A robot's forearm leaves its elbow joint at a right angle. One hollow piece has to make that corner.

- The two seating faces are square to each other, and their axes cross 56 mm behind each face.
- Each face meets a ring of Ø86 outside and Ø78 bore, 10 mm deep. In the elbow's ring a Ø64 boss rises 4 mm from the floor.
- Twelve M4 screws enter each ring radially, 4.75 mm from its end, the first at 15° from the plane of the bend. One M3 locating screw enters each ring: on the outside of the bend at the elbow, on the inside at the forearm.
- Peak load: 107 N·m, which twists one leg and bends the other.
- A bundle of wires about 8 mm thick must pass and be threaded through by hand.
- The corner is in full view and near people's hands, so no sharp edges.
- Needed: 200 a year, for dry rooms.

A hollow right-angle bend is awkward to mill and simple to cast, so I choose A356 in sand, round a single core. At 200 a year the pattern is enough; a steel die is not needed.

The bend is Ø80 outside and Ø66 inside, on a centre-line radius of 47 mm, with 9 mm straight at each end. The 7 mm wall follows from casting and from the threads: at 107 N·m the plain section sees only 107,000 / 27,000 = 4 MPa. The bore clears the boss by 1 mm all round and lets the bundle slide through.

Each end has a milled spigot, Ø77.9 and 9.5 mm long, so it enters the 78 mm ring with 0.1 mm of play and stops short of the floor. Its wall is 6 mm, which gives the M4 screws a full thread. Behind each spigot the body widens to Ø86 to meet the ring flush, then tapers back to Ø80 over 6 mm. Both spigots are machined after casting, and the outside is polished. Polishing alone would leave two square corners at each end, and the brief allows no sharp edges: the Ø86 edge at the seating face, which hands can touch, and the Ø66 mouth of the spigot, over which the wires are drawn. So each has a 0.3 mm chamfer.

CAD program (build123d, mm):

```python
"""Elbow bend."""

from dataclasses import dataclass
from functools import cache
from typing import NamedTuple
from build123d import *

SPIGOT_PLAY = 0.1
LEAD = 0.5
EDGE = 0.3  # broken edge
RUN = 0.5
PITCH = {2: 0.4, 2.5: 0.45, 3: 0.5, 4: 0.7, 5: 0.8, 6: 1, 8: 1.25}
BRANCH_STEP = 3  # a branch is this much slimmer than its barrel
SHIELD_T = 6
WINDING_ROOM = 4.5
RIM_H = 2
BOARD_T = 1.6
BRAKE_EAR = 2
ENCODER_H = 6
ENCODER_HUB = 4


@dataclass(frozen=True)
class Module:
    """One size of joint. z runs from the housing's output face to the cap; the side branch points along +x."""

    size: str
    build: str
    d: float
    length: float
    branch_z: float
    branch_x: float
    blend: float
    rim_z: float
    slant: float
    crown: tuple  # of the cap: how far it steps up, radius of the shoulder round it
    bore: float
    cap_screw: tuple  # diameter, length
    gap: float  # width of the bright coupling ring
    ring_d: float
    spigot_d: float
    spigot_bore: float
    ring_screw: tuple  # diameter, length, count
    lip: tuple  # from z, to z
    seal: tuple  # bore, outside
    roller: tuple  # crossed roller bearing: bore, outside, width
    circles: tuple  # bolt circles of inner ring, outer ring and rigid ring
    bolt: tuple  # diameter, places on the outer and the rigid ring
    bolt_lengths: tuple  # lip, rigid ring
    rigid_seat: float  # what the rigid ring's screws clamp of the stator support
    flange_bolt: tuple  # diameter, length
    web: float  # how far the output flange's web reaches into the spigot
    cup_bolt: tuple  # the gear maker's pattern: diameter, length, count, circle, circle of the dowels
    dowel_lengths: tuple  # through the roller bearing, through the rigid ring, centring sleeve
    gear: tuple  # catalogue size, ratio
    cup: tuple  # pitch diameter, length up to the teeth
    boss: tuple  # of the cup: diameter, thickness
    rigid: tuple  # rigid ring: outside, width
    motor: tuple  # stator outside, rotor outside, rotor bore, stack
    support_d: float
    front: tuple  # bearing number, bore, outside, width
    rear: tuple
    wave: tuple  # the rear bearing's spring: thickness, N as fitted
    tube_seal: tuple  # between hollow shaft and rotor: bore, outside
    steady: tuple  # bearing at the hollow shaft's far end, on the output encoder's hub
    brake: tuple  # outside, height, N m
    post_r: float
    board_post: float
    rating: tuple  # lasting N m (no more than the gear's limit for the mean of a cycle), peak N m, degrees a second
    grams: tuple  # roller bearing, gear, motor, brake: estimated from units of these sizes
    collar: float = 0  # how far a branch without a spigot reaches on, over the hub of the joint before

    branch_d = property(lambda m: m.d - BRANCH_STEP)
    spigot_l = property(lambda m: m.gap - RUN)
    cap_screw_r = property(lambda m: round((m.d + m.bore) / 4, 1))
    cup_z = property(lambda m: m.lip[1] + m.roller[2])
    rigid_z = property(lambda m: m.cup_z + m.cup[1])
    support_z = property(lambda m: m.rigid_z + m.rigid[1])
    floor = property(lambda m: m.front[3] + RIM_H)
    support_l = property(lambda m: m.floor + m.motor[3] + 2 * WINDING_ROOM)
    stack_z = property(lambda m: m.support_z + m.floor + WINDING_ROOM)
    shield_z = property(lambda m: m.support_z + m.support_l)
    brake_z = property(lambda m: m.shield_z + SHIELD_T)
    encoder_z = property(lambda m: m.brake_z + m.brake[1] + 1)
    ear_r = property(lambda m: m.brake[0] / 2 + 4.5)
    reader_post = property(lambda m: m.brake[1] + 7)
    reader_z = property(lambda m: m.brake_z + BRAKE_EAR + m.reader_post)
    carrier_z = property(lambda m: m.reader_z + BOARD_T)
    steady_z = property(lambda m: m.encoder_z + ENCODER_H + ENCODER_HUB + RUN)
    board_z = property(lambda m: m.brake_z + m.board_post)
    cam_seat = property(lambda m: m.front[1] - 1)
    brake_seat = property(lambda m: m.rear[1] - 0.5)
    encoder_seat = property(lambda m: m.rear[1] - 2)
    tube_d = property(lambda m: m.tube_seal[0])
    tube_seat = property(lambda m: m.tube_d - 0.5)
    tube_l = property(lambda m: m.steady_z + m.steady[3])


MEDIUM = Module(
    size="Elbow", build="Elbow", d=92, length=150, branch_z=64, branch_x=52, blend=5, rim_z=102, slant=20, crown=(1.2, 4), bore=82, cap_screw=(2.5, 10),
    gap=10, ring_d=86, spigot_d=78, spigot_bore=66, ring_screw=(4, 10, 12),
    lip=(4, 10), seal=(45, 52), roller=(16, 80, 12), circles=(37, 67, 62), bolt=(3, 16), bolt_lengths=(20, 20), rigid_seat=5.8,
    flange_bolt=(4, 20), web=4, cup_bolt=(5, 10, 8, 24, 27), dowel_lengths=(20, 16, 6),
    gear=(20, 100), cup=(50.8, 21.5), boss=(32, 3), rigid=(70, 7.5), motor=(70, 42, 22, 14), support_d=79,
    front=(6805, 25, 37, 7), rear=(6804, 20, 32, 7), wave=(0.4, 36), tube_seal=(12, 18), steady=(6702, 15, 21, 4), brake=(50, 18, 1.2), post_r=36, board_post=40,
    rating=(64, 107, 223), grams=(400, 280, 380, 230))
BEND, BEND_R, BEND_D = 56, 47, 80  # the bend: axis to face, centre-line radius, outside


class Holes(NamedTuple):
    """Like holes. Each mouth's z points out of the piece."""

    mouths: list
    d: float
    depth: float
    kind: str = "drilled"  # or tapped, reamed
    through: bool = False
    head: tuple = ()  # counterbore: diameter, depth
    sink: float = 0  # countersink diameter
    fine: float = 0  # pitch, if not coarse

    pitch = property(lambda h: h.fine or PITCH[h.d])
    drill_d = property(lambda h: round(h.d - (h.pitch if h.kind == "tapped" else 0.2 if h.kind == "reamed" else 0) + 0.001, 2 if h.d <= 3 and h.kind != "reamed" else 1))
    drill_depth = property(lambda h: h.depth + (0 if h.through or h.kind == "drilled" else 2 * h.pitch if h.kind == "tapped" else 1))


def round_about(d, count, z, start=0):
    """Mouths round a cylinder."""
    return [Rot(0, 0, start + k * 360 / count) * Pos(d / 2, 0, z) * Rot(0, 90, 0) for k in range(count)]


def outline(*corners, plane=Plane.XY):
    """A sketch through (x, y) corners; a third number rounds the corner, or chamfers it if negative."""
    points = [c[:2] for c in corners]
    clockwise = sum((b[0] - a[0]) * (b[1] + a[1]) for a, b in zip(points, points[1:] + points[:1])) > 0
    with BuildSketch(plane) as sketch:
        Polygon(*(points[::-1] if clockwise else points), align=None)
        for x, y, size in (c for c in corners if len(c) > 2 and c[2]):
            corner = sketch.vertices().sort_by_distance((x, y, 0))[0]
            fillet(corner, size) if size > 0 else chamfer(corner, -size)
    return sketch.sketch


def turned(*corners):
    """Half the section of a round piece, through (diameter, z) corners."""
    return outline(*((c[0] / 2, *c[1:]) for c in corners), plane=Plane.XZ)


def drill(*sets):
    """Cuts holes into the piece being built. Threads are plain; blind holes end in the drill's point."""
    for h in sets:
        mouth = [(h.head[0], 1), (h.head[0], -h.head[1]), (h.d, -h.head[1])] if h.head else [(h.sink, 1), (h.sink, 0), (h.d, (h.d - h.sink) / 2)] if h.sink else [(h.d, 1)]
        pilot = [(h.drill_d, -h.depth), (h.drill_d, -h.drill_depth)] if h.drill_depth > h.depth else []
        tip = -h.depth if h.through else -h.drill_depth - 0.3 * h.drill_d
        with BuildPart() as tool:
            revolve(turned((0, 1), *mouth, (h.d, -h.depth), *pilot, (0, tip)))
        add([m * tool.part for m in h.mouths], mode=Mode.SUBTRACT)


UP = (Align.CENTER, Align.CENTER, Align.MIN)


def coupling_mouths(m, d, at=Pos()):
    """The screws' places; at is the spigot's shoulder, with z along the spigot."""
    return [at * p for p in round_about(d, m.ring_screw[2], m.spigot_l / 2, 180 / m.ring_screw[2])]


def locating_mouth(m, d, at=Pos()):
    """One grub screw between two of the others clocks the coupling"""
    return [at * p for p in round_about(d, 1, m.spigot_l / 2, 180)]


def spigot_holes(m, at=Pos()):
    wall = (m.spigot_d - m.spigot_bore) / 2 + LEAD
    return [Holes(coupling_mouths(m, m.spigot_d, at), m.ring_screw[0], wall, "tapped", True), Holes(locating_mouth(m, m.spigot_d, at), 3, wall, "tapped", True)]


def spigot_corners(m, z=0):
    """From the shoulder, over the spigot's end, to its bore."""
    return (m.spigot_d - SPIGOT_PLAY, z), (m.spigot_d - SPIGOT_PLAY, z + m.spigot_l, -LEAD), (m.spigot_bore, z + m.spigot_l)


def spigot(m):
    with BuildPart() as p:
        revolve(turned((m.spigot_bore, 0), *spigot_corners(m)))
    return p.part


BEND_END = Location(Plane((BEND, 0, -BEND), x_dir=(0, 0, -1), z_dir=(1, 0, 0)))


def bend_body(d, past=0):
    """A round quarter bend between the two faces, running past each of them."""
    straight = BEND - BEND_R
    with BuildPart() as p:
        with BuildSketch(Plane.XY.offset(-straight)):
            Circle(d / 2)
        revolve(axis=Axis((BEND_R, 0, -straight), (0, -1, 0)), revolution_arc=90)
        with Locations(Pos(0, 0, -straight), BEND_END * Pos(0, 0, -straight)):
            Cylinder(d / 2, straight + past, align=UP)
    return p.part


def bend_collar():
    with BuildPart() as p:
        revolve(turned((0, 0), (MEDIUM.ring_d, 0, -EDGE), (MEDIUM.ring_d, -3), (BEND_D, BEND_R - BEND), (0, BEND_R - BEND)))
    return p.part


def elbow_bend_holes():
    return [*spigot_holes(MEDIUM), *spigot_holes(MEDIUM, BEND_END)]


@cache
def make_elbow_bend():
    with BuildPart() as p:
        add(bend_body(BEND_D))
        for end in (Pos(), BEND_END):
            add([end * bend_collar(), end * spigot(MEDIUM)])
        add(bend_body(MEDIUM.spigot_bore), mode=Mode.SUBTRACT)
        with Locations(*(end * Pos(0, 0, MEDIUM.spigot_l - EDGE - 1) for end in (Pos(), BEND_END))):  # the wires are drawn over these mouths
            Cone(MEDIUM.spigot_bore / 2 - 1, MEDIUM.spigot_bore / 2 + EDGE + 1, EDGE + 2, align=UP, mode=Mode.SUBTRACT)
        drill(*elbow_bend_holes())
    return p.part


result = make_elbow_bend()
```
